Four separate oil lines feed the stabilisers of a model truck crane: beams out, beams in, legs down, legs up. Each comes from above and must branch to the left, to the right, and downward to a connection for a second stabiliser, at up to 4 MPa.

The part hangs under a 2 mm steel floor. The floor has a window 6 mm wide and 25 mm long, and a tapped M2 hole on the window's long centre line at 15.5 mm either side of its middle. All hoses use M3 nipples or plugs with a 4.5 mm hexagon and 2.5 mm of thread. 300 are needed a year.

Sixteen connections in one place call for a solid block, not a nest of tees. I mill it from brass bar, which drills and taps cleanly and doesn't rust: 37 by 10 by 9 mm.

The lines sit at 6.4 mm pitch. A nipple's hexagon is 5.2 mm over its corners, so neighbours clear each other, and the outer ones reach 12.2 mm from the middle, just inside the window's 12.5 mm.

Each line is one 2.5 mm hole straight through from top to bottom, tapped M3 at both ends. The left and right ports enter at half height. Their thread is 3.25 mm deep and the tap drill runs 1 mm further, so it breaks into the upright hole without a separate cross-drilling. Between the threads of neighbouring lines 3.4 mm of brass remains.

Two 2.2 mm holes, 31 mm apart, take the screws from below, clear of the plugs.

The model, in CadQuery:

```python
"""Front distributor. Each line enters on top and leaves for both beams and, below, for the rear stabiliser."""

import cadquery as cq

PITCH = {1.6: 0.35, 2: 0.4, 2.5: 0.45, 3: 0.5, 4: 0.7}  # ISO metric coarse
CLEAR = {1.6: 1.8, 2: 2.2, 2.5: 2.7, 3: 3.2}  # ISO 273 fine, medium for M1.6
POINT = 0.18  # height of a 140 degree drill point, in diameters
PORT_L = 2.5
STATIONS = [6.4 * (k - 1.5) for k in range(4)]
DISTRIBUTOR_W = 10
DISTRIBUTOR_SCREW = 15.5


def port(at, angle, under=2):
    """A blind M3 oil port: thread to depth, the tap drill so many pitches further.

    It points down at angle 0 and turns about Y.
    """
    m, depth = 3, PORT_L + 0.75
    core, end = m - PITCH[m], depth + under * PITCH[m]
    return (
        cq.Workplane("XZ")
        .polyline([
            (0, 0),
            (m / 2, 0),
            (m / 2, -depth),
            (core / 2, -depth),
            (core / 2, -end),
            (0, -end - POINT * core),
        ])
        .close()
        .revolve(360, (0, 0, 0), (0, 1, 0))
        .rotate((0, 0, 0), (0, 1, 0), angle)
        .translate(at)
    )


half = DISTRIBUTOR_W / 2
block = (
    cq.Workplane("XY", origin=(0, 0, -9))
    .box(DISTRIBUTOR_W, 37, 9, centered=(True, True, False))
    .faces(">Z")
    .workplane(origin=(0, 0, 0))
    .pushPoints([(0, y) for y in STATIONS])
    .hole(2.5)
    .faces(">Z")
    .workplane(origin=(0, 0, 0))
    .pushPoints([(0, -DISTRIBUTOR_SCREW), (0, DISTRIBUTOR_SCREW)])
    .hole(CLEAR[2])
)
for y in STATIONS:
    for at, angle in (((0, y, 0), 0), ((0, y, -9), 180), ((-half, y, -4.5), -90), ((half, y, -4.5), 90)):
        block = block.cut(port(at, angle))

result = block
```
